Eight legs lean inward under a simulator's moving cockpit, and a ring of ties near their tops keeps them in place; this one closes the rear bay and may be pulled or pushed with up to 500 N. The two leg faces it joins are vertical planes, 161 mm apart on the tie's centreline and each turned 22.5° from square to it, closer together toward the middle of the base. An 8.2 mm T-slot runs up each face at 45°, and the tie's own faces should follow the slope of that bay, 47.3° from level. Twenty a year are needed, and a technician must be able to take it out with hand tools.

A force of 500 N is little for any bar, so the joints decide the design. I use 30 × 30 slotted 6063 profile, which takes standard connectors for the legs' slots and needs no weld.

The bar is rolled to the bay's slope, so each 22.5° end cut becomes a compound mitre, 15.7° across one pair of faces and 16.9° across the other. The cut length is 161 mm on the centreline. An 11 mm hole, 20 mm in from each end, takes the connector's cross piece. Its set screw pulls an anchor in the leg's slot and draws the mitred end tight. The holes stop 23 mm deep, just through the floor of the opposite slot, so that face stays whole.

The part in CadQuery (millimetres):

```python
"""Short tie. It lies along x with its middle at the origin and its faces square to the axes.

In the base it is rolled 47.3° about x: +y then points up and toward the middle of the base, and -z, where the holes open, down and toward the middle.
"""

from math import atan, cos, degrees, radians, sin, tan
import cadquery as cq


def sind(angle):
    return sin(radians(angle))


def cosd(angle):
    return cos(radians(angle))


def tand(angle):
    return tan(radians(angle))


TAP_DRILL = {3: 2.5, 4: 3.3, 5: 4.2, 6: 5, 8: 6.8, 10: 8.5, 12: 10.2}
BAR, BAR_CORNER, CORE = 30, 2, TAP_DRILL[8]
SLOT, LIP, SLOT_ROOM, SLOT_DEPTH, SLOT_FLOOR = 8.2, 2.2, 16.5, 9, 8.5
LEG_FLATS = 75
LEGS = 8
LEG_SLOPE = 45
FOOT_CIRCLE = 580
BAY = 360 / LEGS
FACE_SLOPE = degrees(atan(tand(LEG_SLOPE) / cosd(BAY / 2)))
SHORT_TIE = 395
ANCHOR_SCREW = 20
BARREL_D = 11
SIDES = (-1, 1)

# the normal of a leg's side, seen from a tie
LEG_SIDE = cq.Vector(cosd(BAY / 2), sind(BAY / 2) * cosd(FACE_SLOPE), -sind(BAY / 2) * sind(FACE_SLOPE))


def tie_end(along):
    """How far from its middle a tie meets the slot of the leg at its right."""
    return (FOOT_CIRCLE - along * sind(LEG_SLOPE)) * sind(BAY / 2) - LEG_FLATS / 2 * cosd(BAY / 2)


def slot_cut(depth, floor, length):
    """A T-slot along x that opens toward +y, from the bar's face inward."""
    half = [(1, SLOT / 2), (-LIP, SLOT / 2), (-LIP, SLOT_ROOM / 2), ((SLOT_ROOM - floor) / 2 - depth, SLOT_ROOM / 2), (-depth, floor / 2)]
    outline = half + [(x, -y) for x, y in reversed(half)]
    return (
        cq.Workplane("YZ", origin=(0, BAR / 2, 0))
        .polyline(outline)
        .close()
        .extrude(length, both=True)
    )


half = tie_end(SHORT_TIE)
length = half + BAR

tie = cq.Workplane("XY").box(2 * length, BAR, BAR).edges("|X").fillet(BAR_CORNER)
slot = slot_cut(SLOT_DEPTH, SLOT_FLOOR, length)
for angle in (0, 90, 180, 270):
    tie = tie.cut(slot.rotate((0, 0, 0), (1, 0, 0), angle))
tie = tie.cut(cq.Workplane("YZ").circle(CORE / 2).extrude(length, both=True))

for side in SIDES:
    end = cq.Plane(
        origin=(side * half, 0, 0),
        xDir=(0, sind(FACE_SLOPE), cosd(FACE_SLOPE)),
        normal=(side * LEG_SIDE.x, LEG_SIDE.y, LEG_SIDE.z),
    )
    tie = tie.cut(cq.Workplane(end).rect(4 * BAR, 4 * BAR).extrude(3 * BAR))

barrel_holes = (
    cq.Workplane("XY", origin=(0, 0, -BAR / 2))
    .pushPoints([(side * (half - ANCHOR_SCREW), 0) for side in SIDES])
    .circle(BARREL_D / 2)
    .extrude(BAR - SLOT_DEPTH + 2)
)

result = tie.cut(barrel_holes)
```
